The lift-off side panel of a pump cabinet, with its share of the top cover about 4 kg, needs a ledge to stand on along each long side, and the gap below it must be closed. Measured from the middle of this part's lower edge, on the face toward the machine, there are M4 threads in the floor plate at x −47 and 334, 5 mm up, and in two corner lugs at x ±322, 17 mm up. The panel rests 30 mm up, located by two 4 mm press-in pegs at x ±240, 8 mm inward; the end panels stand 698 mm apart, on the far side the switchgear cover's side stands 14.8 mm inward at the ledge's height, the far side's threads match after a half turn, and 3,000 are needed a year.

A strip with one fold does both jobs: a 30 mm upright closes the gap, and a 15 mm flange turned inward becomes the ledge. The fold also stiffens the strip between its screws, so 1.2 mm DC01 is plenty for 4 kg. A 16 mm flange would end 14.8 mm inward with no gap to the switchgear cover, and a slightly long one would press on it and hold the strip off the floor plate. At 15 mm the flange ends 13.8 mm inward, which leaves 1 mm.

It is laser-cut, folded once with a 1.2 mm inside radius, brushed and powder-coated. At 697 mm it leaves 0.5 mm at each end panel. The four screw holes are 4.5 mm, which lets the strip be set straight before the M4 screws are tightened.

The pegs' holes are cut to 4 mm and keep square edges, because a press-in peg needs them to grip. The long edges, which a hand meets, are broken 0.3 mm. Since the threads on the far side repeat after a half turn, one shape serves both sides.

The part in CadQuery (millimetres):

```python
"""Skirt. Origin: the middle of its lower edge, on the face that lies on the base."""

import cadquery as cq

BOTH = (-1, 1)
CLEAR = {3: 3.4, 4: 4.5, 5: 5.5, 6: 6.6, 8: 9}  # clearance holes
EDGE_BREAK = 0.3  # cut edges that a hand meets are broken
SHEET = 1.2
BASE_L, BASE_W, BASE_T, BASE_Z = 698, 392, 10, 70
DECK_Z, END_X = BASE_Z + BASE_T, BASE_L / 2
EDGE_Z = BASE_Z + BASE_T / 2
LUG_H = 14
LUG_SCREW_X = 322
LUG_SCREW_Z = DECK_Z + LUG_H / 2
SKIRT_TOP, SKIRT_SCREW_X = 100, (-47, 334)
PEG_X = 240
PEG_Y = 188
PEG_D = 4

SKIRT_SCREWS = [*[(s * LUG_SCREW_X, LUG_SCREW_Z) for s in BOTH], *[(x, EDGE_Z) for x in SKIRT_SCREW_X]]

high, half = SKIRT_TOP - BASE_Z, END_X - 0.5
leg = 15  # the ledge ends 1 mm short of the switchgear cover

# A square bend of inside radius SHEET and its flange
skirt = (
    cq.Workplane("YZ", origin=(-half, 0, 0))
    .moveTo(-SHEET, 0)
    .lineTo(-SHEET, high - 2 * SHEET)
    .tangentArcPoint((SHEET, high), relative=False)
    .lineTo(leg - SHEET, high)
    .lineTo(leg - SHEET, high - SHEET)
    .lineTo(SHEET, high - SHEET)
    .tangentArcPoint((0, high - 2 * SHEET), relative=False)
    .lineTo(0, 0)
    .close()
    .extrude(2 * half)
)

# Long edges of the sheet; the holes stay square, as the press-in pegs need theirs
skirt = skirt.edges("|X and (<Z or >Y)").chamfer(EDGE_BREAK)

screw_holes = (
    cq.Workplane("XZ")
    .pushPoints([(x, z - BASE_Z) for x, z in SKIRT_SCREWS])
    .circle(CLEAR[4] / 2)
    .extrude(SHEET)
)
peg_holes = (
    cq.Workplane("XY", origin=(0, 0, high))
    .pushPoints([(s * PEG_X, BASE_W / 2 - PEG_Y) for s in BOTH])
    .circle(PEG_D / 2)
    .extrude(-SHEET)
)

result = skirt.cut(screw_holes).cut(peg_holes)
```
